Route one gas pipe inside a cabinet, from an inlet fitting on the front panel to a needle valve on the same panel. Datum is the centre of the inlet fitting's mouth, which faces the rear; x runs right, y to the rear, z up. The valve's mouth is at (-230, -12, 92) and faces right. Both are double-ferrule fittings for 6.35 mm tube, which enters 15.2 mm and must be straight there.

Keep clear of these pipes, all 6.35 mm:
- one at x = -64, z = 0, running back to y = 94, where it rises and turns left at z = 46;
- two at z = 92, running to the rear at x = -82 and x = -140.

The gas is argon, nitrogen, hydrogen or methane at up to 5 bar. It must stay clean. We build 60 cabinets a year, with one such pipe in each.

The pipe has to cross one neighbour at z = 0 and two at z = 92, so I cross at z = 46, halfway. That leaves about 40 mm of air above and below. The crossing lies at y = 49, 45 mm in front of the pipe that turns left at the same height.

From the inlet the pipe runs back, up, left, up again, forward, and then left into the valve. That makes five right-angle bends, all to one 15 mm radius, so the bender keeps one former. The short risers still have 16 mm straight between bends, and 11 mm stay straight outside the valve's mouth.

It is one length of 316L tube with no joint on the way, deburred and degreased. The wall is 0.9 mm; at 5 bar its hoop stress is only about 1.3 MPa.

The model, in build123d:

```python
"""Second inlet pipe, drawn where it lies in the cabinet.

The origin is on the floor under the cabinet's middle. The brief's datum, the inlet fitting's mouth, is at (172, -274, 524); the axes point the same ways.
"""

import math
from build123d import *

CART = 600
CART_X = 568
CART_Y = 30
PANEL_T = 1.2
VALVES_X = (-180, -90, 90)
VALVE_Z = 616
DIAL_AT = (187, 613)
GAS_INLETS_X = (108, 172)
GAS_INLET_Z = 524
GAS_OUTLET = (-235, VALVE_Z)  # on the rear panel
GAS_VENT, TANK_VENT, TEE_PORT = (32, VALVE_Z), DIAL_AT, 27  # one relief valve guards the quartz tube, one the tank and its dial; they blow off at the rear
GAS_DECK_Z = 400
MFC_Y = -20
MFC_L = 124
MFC_AXIS = 12.7
TANK_D = 80
TANK_L = 140
TANK_X = 50
TANK_Y = 160
TANK_PORT = 12
TANK_DROP = TANK_D / 2 - MFC_AXIS
PIPE_D, PIPE_WALL, PIPE_R, PIPE_IN = 6.35, 0.9, 15, 15.2  # 1/4 inch tube; it enters a double-ferrule fitting by 0.60 inch, to the shoulder
PIPE_BORE = PIPE_D - 2 * PIPE_WALL
VALVE_PORT = 32
VALVE_SHOULDER = 13
CHECK_L = 60
UNION_IN = 26
UNION_OUT = 22
CONNECTOR_L = 24
PED_W = 180
PIPE_CLAMP = (36, 30, 27)
PIPE_CLAMP_PLATE = 3
PIPE_CLAMP_AXIS = PIPE_CLAMP_PLATE + PIPE_CLAMP[2] / 2
AXIS_Z = 1166
FLANGE_X = 868
PORT_FLOOR = 15
X, Y, Z = Vector(1, 0, 0), Vector(0, 1, 0), Vector(0, 0, 1)
CUT = Mode.SUBTRACT


def rounded_path(points, radii):
    """Lines through points, with an arc of the given radius at each corner."""
    edges, last = [], points[0]
    for a, b, c, r in zip(points, points[1:], points[2:], radii):
        u, v = (b - a).normalized(), (c - b).normalized()
        half = math.radians(u.get_angle(v)) / 2
        start, end = b - u * r * math.tan(half), b + v * r * math.tan(half)
        if (start - last).length > 1e-6:
            edges.append(Edge.make_line(last, start))
        edges.append(Edge.make_three_point_arc(start, b + (v - u).normalized() * r * (1 / math.cos(half) - 1), end))
        last = end
    return [*edges, Edge.make_line(last, points[-1])]


def bent_tube(points, d, bore, *radii):
    points = [Vector(p) for p in points]
    path = Wire(rounded_path(points, radii * (len(points) - 2)))
    with BuildSketch(Plane(origin=points[0], z_dir=points[1] - points[0])) as section:
        Circle(d / 2)
        if bore:
            Circle(bore / 2, mode=CUT)
    sweep(section.sketch, path)


VALVE_Y = -CART / 2 + PANEL_T + VALVE_SHOULDER
VALVE_SEAT = VALVE_PORT - PIPE_IN
UNION_SEAT = CART / 2 - UNION_IN + PIPE_IN
TANK_SEAT = TANK_L / 2 + CONNECTOR_L - PIPE_IN
FLOW_Z, TANK_OUT_Z = GAS_DECK_Z + MFC_AXIS, GAS_DECK_Z + TANK_D / 2 + TANK_DROP
CHECK_Y = MFC_Y + MFC_L / 2
TEE_Y, TEE_SEAT = TANK_Y - TANK_PORT, TEE_PORT - PIPE_IN
TEE, TANK_TEE = (Vector(x, TEE_Y, z) for x, z in (GAS_VENT, TANK_VENT))
VALVE_TURN, CROSSING_Z, FEED_Y, DIAL_DEPTH = 58, 570, -120, 55


def inlet_run(channel, y):
    start, valve = GAS_INLETS_X[channel], VALVES_X[channel]
    turn = valve + VALVE_TURN
    return [(start, -UNION_SEAT, GAS_INLET_Z), (start, y, GAS_INLET_Z), (start, y, CROSSING_Z), (turn, y, CROSSING_Z),
            (turn, y, VALVE_Z), (turn, VALVE_Y, VALVE_Z), (valve + VALVE_SEAT, VALVE_Y, VALVE_Z)]


def mix_run(x, y):
    return [(x, CHECK_Y + CHECK_L - PIPE_IN, FLOW_Z), (x, y, FLOW_Z), (TANK_X - TANK_SEAT, y, FLOW_Z)]


def outlet_run(side, across):
    x, y = VALVES_X[2], TANK_Y + TANK_PORT
    return [(TANK_X + TANK_SEAT, y, TANK_OUT_Z), (side, y, TANK_OUT_Z), (side, across, TANK_OUT_Z), (x, across, TANK_OUT_Z),
            (x, across, VALVE_Z), (x, VALVE_Y + VALVE_SEAT, VALVE_Z)]


def line_run(back, level):  # from the cart to the left flange, behind the pedestal
    x, end, riser = GAS_OUTLET[0], CART_X - FLANGE_X, PED_W / 2 + PIPE_CLAMP_AXIS - CART_Y
    return [(x, CART / 2 + UNION_OUT - PIPE_IN, VALVE_Z), (x, back, VALVE_Z), (x, back, level), (end, riser, level),
            (end, riser, AXIS_Z), (end, PORT_FLOOR + CONNECTOR_L - PIPE_IN - CART_Y, AXIS_Z)]


PIPE_RUNS = {  # the corners of each centre line
    "First inlet pipe": inlet_run(0, y=-180),
    "Second inlet pipe": inlet_run(1, y=-225),
    "Feed pipe": [(0, VALVE_Y + VALVE_SEAT, VALVE_Z), (0, FEED_Y, VALVE_Z), (0, FEED_Y, FLOW_Z), (0, MFC_Y - MFC_L / 2 + PIPE_IN, FLOW_Z)],
    "First mix pipe": mix_run(VALVES_X[0], TANK_Y + TANK_PORT),
    "Second mix pipe": mix_run(VALVES_X[1], TANK_Y - TANK_PORT),
    "Riser pipe": [(TANK_X + TANK_SEAT, TEE_Y, TANK_OUT_Z), (TANK_TEE.X, TEE_Y, TANK_OUT_Z), TANK_TEE - Z * TEE_SEAT],
    "Dial pipe": [TANK_TEE - Y * TEE_SEAT, (TANK_TEE.X, -CART / 2 + DIAL_DEPTH - PIPE_IN, TANK_TEE.Z)],
    "Outlet pipe": outlet_run(side=215, across=-90),
    "Delivery pipe": [(VALVES_X[2] - VALVE_SEAT, VALVE_Y, VALVE_Z), (TEE.X, VALVE_Y, VALVE_Z), TEE - Y * TEE_SEAT],
    "Branch pipe": [TEE - X * TEE_SEAT, (GAS_OUTLET[0], TEE_Y, VALVE_Z), (GAS_OUTLET[0], UNION_SEAT, VALVE_Z)],
    "Vent pipe": [TEE + Y * (TEE_SEAT + CHECK_L), (TEE.X, UNION_SEAT, VALVE_Z)],
    "Gas line": line_run(back=CART / 2 + 50, level=900),
}
name = "Second inlet pipe"

with BuildPart() as pipe:
    bent_tube(PIPE_RUNS[name], PIPE_D, PIPE_BORE, PIPE_R)

result = pipe.part
```
